Through the middle of a robot arm's joint runs an 8 mm cable. Around it spins the motor's hollow shaft, at up to 2,000 rpm. This part keeps the two apart, and also carries the slow output's motion back to a magnetic sensor.

From the stop in the gear's output hub, going backward:

- 0 to 10 mm: seat in the hub, 12.04 mm bore, bonded. The hub's own hole beyond the stop is 10 mm.
- 11 to 98 mm: the spinning shaft, 14 mm bore.
- 99 to 100.6 mm: the sensor's circuit board, which stands still, 14 mm hole.
- 101.6 to 106.6 mm: a magnet ring for the sensor, 12.04 mm bore, bonded on. Nothing near it may disturb its field.
- The cable may press sideways with 10 N at the free end.

Yearly need: 300.

The seats call for 12 mm outside, which leaves 1 mm to the spinning shaft. What remains to choose is the wall and the material.

With 1 mm of wall the bore is 10 mm. It meets the hub's hole without a step for the cable to catch on, and the cable has 1 mm of room all round. The tube sticks out 96.6 mm beyond its seat, so I check the bend under the cable's 10 N: 10 × 96.6³ / (3 × 193,000 × 527) = 0.03 mm. It stays well off the shaft.

I take 304, annealed after drawing, because it is then practically non-magnetic; as drawn it is slightly magnetic. A plain steel tube would draw the ring's field into itself and weaken what the sensor reads.

12 × 1 mm is a stock size of drawn tube, but ordinary stock may be 0.1 mm over or under. At 12.1 mm it doesn't enter the 12.04 mm bores. At 11.9 mm it has 0.14 mm of play in the 10 mm seat, and if bonded askew it leans 1.3 mm at the shaft's far end and touches it. So I order precision tube, 11.96 to 12.00 mm outside, which leans 0.74 mm there at most and stays clear. The part is then only sawn to 106.6 mm and deburred. It runs from the hub's stop to the far face of the magnet ring.

CAD program (build123d, mm):

```python
"""Large guard tube. z = 0 is the joint's face on the link; the stop in the output hub lies at z = 18, and backward is -z."""

from collections import namedtuple
from functools import cache
from build123d import *

ARM_BUS_D = 8
BOARD_T = 1.6
Joint = namedtuple("Joint", "d pcd screw link nose out out_z out_pcd out_screw out_n pilot hollow flange spigot seat stator rotor shaft bearing chamber brake room board tube bus spring")
LARGE = Joint(d=94, pcd=82, screw=5, link=16, nose=66, out=54, out_z=24, out_pcd=40, out_screw=6, out_n=6, pilot=24, hollow=14, flange=10, spigot=8,
              seat=70, stator=28, rotor=40, shaft=23, bearing=(20, 32, 7), chamber=76, brake=14, room=24, board=72, tube=(12, 10), bus=ARM_BUS_D, spring=0.4)  # strain wave size 20
BOARD_SPACER = 6
BUSH_L = 5
SPRING_ROOM = 2
OUTPUT_RING = (6, 5)
CUT = Mode.SUBTRACT


def depths(j):
    """Where the parts of a joint lie along its axis, behind the face that bears on the link. The room over the board takes its plugs, 17.5 high, and their wires."""
    gear = -j.flange - j.spigot
    stator = gear - 2 - j.stator
    bearing = stator - 2 - j.bearing[2]
    bulkhead = bearing - SPRING_ROOM - 2
    board = bulkhead - j.brake - BOARD_SPACER
    return namedtuple("Depths", "gear stator bearing bulkhead board lead end tube_seat tube_end")(
        gear, stator, bearing, bulkhead, board, board - j.room / 2, board - 2 - j.room, j.out_z - BUSH_L - 1, board - BOARD_T - 1 - OUTPUT_RING[1])


def rod(d, z0, z1, spots=((0, 0),), plane=Plane.XY, mode=Mode.ADD):
    """Round bosses or holes along a plane's normal."""
    with Locations(*[plane.location * Pos(x, y, z0) for x, y in spots]):
        Cylinder(d / 2, z1 - z0, align=(Align.CENTER, Align.CENTER, Align.MIN), mode=mode)


def guard_tube(j):
    """It turns with the output, keeps the cable off the rotor's shaft, and carries the output's encoder ring back to the board."""
    with BuildPart() as p:
        rod(j.tube[0], depths(j).tube_end, depths(j).tube_seat)
        rod(j.tube[1], depths(j).tube_end, depths(j).tube_seat, mode=CUT)
    return p.part


@cache
def make_large_guard_tube():
    return guard_tube(LARGE)


result = make_large_guard_tube()
```
